A chair's writing tablet swings on a joint bolted to a steel post. This piece is the joint's inner wall, between the post and a cast housing. Datum: the swing axis, x forward, y up, in mm.

- Holds a bush, 18 outside and 4 long, at (0, 0). Load on it: up to 2 kN across the axis.
- The housing's bosses, with M5 threads, meet it at (43, 17) and (−34, 16).
- It lies flat on the post, which has M6 threads at (−54, 12), (−56, −6) and (−76, −214). The first two screws also pass through the housing.
- A tension spring, up to 230 N, runs ahead of the post and needs an anchor at (−42, −236). Its hook lies 12 behind the post's outer face.
- The tablet swings past 7 off that face, and beyond a radius of 181 it passes 13 off. Within a radius of 59 the moving parts come closer: the cam on the tablet's rod passes 4.7 off, the coil spring round that rod about 4.5 off, and the knuckle, which turns in the bush, 4.2 off.
- The whole joint must come off the post as one unit.

Dry indoor use; 2,000 a year.

Everything here is a hole in one plane, so a flat plate is enough. I laser-cut it from 4 mm S355, as thick as the bush is long, then drill, ream and countersink. That leaves about 3 mm to the passing tablet, but only 0.7 mm to its cam, about 0.5 mm to the coil spring round its rod and 0.2 mm to the knuckle, so the plate can't be any thicker and nothing may stand proud of it there. The 2 kN bears on 18 × 4 mm, or 28 MPa.

Carrying the plate down to the spring's anchor keeps the spring's pull inside the joint, so the unit can be built and tried on the bench and comes off with its spring still hooked. The anchor is a pin pressed into a 6 mm hole. Its hook stands about 14 mm off the plate's middle, and 230 N there bends the 60 mm wide foot by only some 23 MPa. The lowest post screw sits 41 mm from the pin and holds that end down.

The two housing screws are countersunk on the post's side, so the plate still lies flat. It is zinc-plated.

The part in OpenSCAD (millimetres):

```openscad
// Joint plate.

$fn = 96;

ANCHOR_T = 10;
FRONT_POST = [32, 5.5, 640];
JOINT_SCREWS = [627, 609, 400];
JOINT = [146, 622];
JOINT_BUSH_D = 18;
PLATE = 4;
BOSSES = [[43, 17], [-34, 16]];
JOINT_PLATE = [[-92, -248, 8], [-32, -248, 8], [52, 0, 20], [52, 24, 8], [-67, 24, 6]];  // x, y, corner radius
SPRING_REACH = 240;  // its anchor, from the joint
SPRING_ANGLE = 260;
POST_D = 6;
SCREW_D = 6.6;
BOSS_SCREW_D = 5.5;
BOSS_HEAD_D = 11.2;
eps = 0.01;

function polar(r, angle) = r * [cos(angle), sin(angle)];

// A point on a post's centre line: forward from the middle of the chair's foot, and up from the floor.
function on_post(post, along) =
    [post[0] + along * sin(post[1]), ANCHOR_T + along * cos(post[1])];

function from_joint(point) = point - JOINT;

function unit(v) = v / norm(v);

// The centre of the arc that rounds corner i of a convex outline.
function corner_centre(outline, i) =
    let (
        n = len(outline),
        c = outline[i],
        a = outline[(i + n - 1) % n],
        b = outline[(i + 1) % n],
        u = unit([a[0] - c[0], a[1] - c[1]]),
        v = unit([b[0] - c[0], b[1] - c[1]])
    )
    [c[0], c[1]] + (u + v) * c[2] / abs(cross(u, v));

JOINT_POINTS = [for (along = JOINT_SCREWS) on_post(FRONT_POST, along)];
SPRING_END = polar(SPRING_REACH, SPRING_ANGLE);

module rounded_outline(outline) {
    hull()
        for (i = [0 : len(outline) - 1])
            translate(corner_centre(outline, i))
                circle(r = outline[i][2]);
}

// A through hole with a 90 degree countersink in the bottom face.
module countersunk_hole(d, head_d) {
    translate([0, 0, -eps]) {
        cylinder(d = d, h = PLATE + 2 * eps);
        cylinder(d1 = head_d + 2 * eps, d2 = d, h = (head_d - d) / 2 + eps);
    }
}

module joint_plate() {
    difference() {
        linear_extrude(PLATE)
            difference() {
                rounded_outline(JOINT_PLATE);
                circle(d = JOINT_BUSH_D);
                translate(SPRING_END)
                    circle(d = POST_D);
                for (point = JOINT_POINTS)
                    translate(from_joint(point))
                        circle(d = SCREW_D);
            }

        // countersunk from below
        for (boss = BOSSES)
            translate(boss)
                countersunk_hole(BOSS_SCREW_D, BOSS_HEAD_D);
    }
}

joint_plate();
```
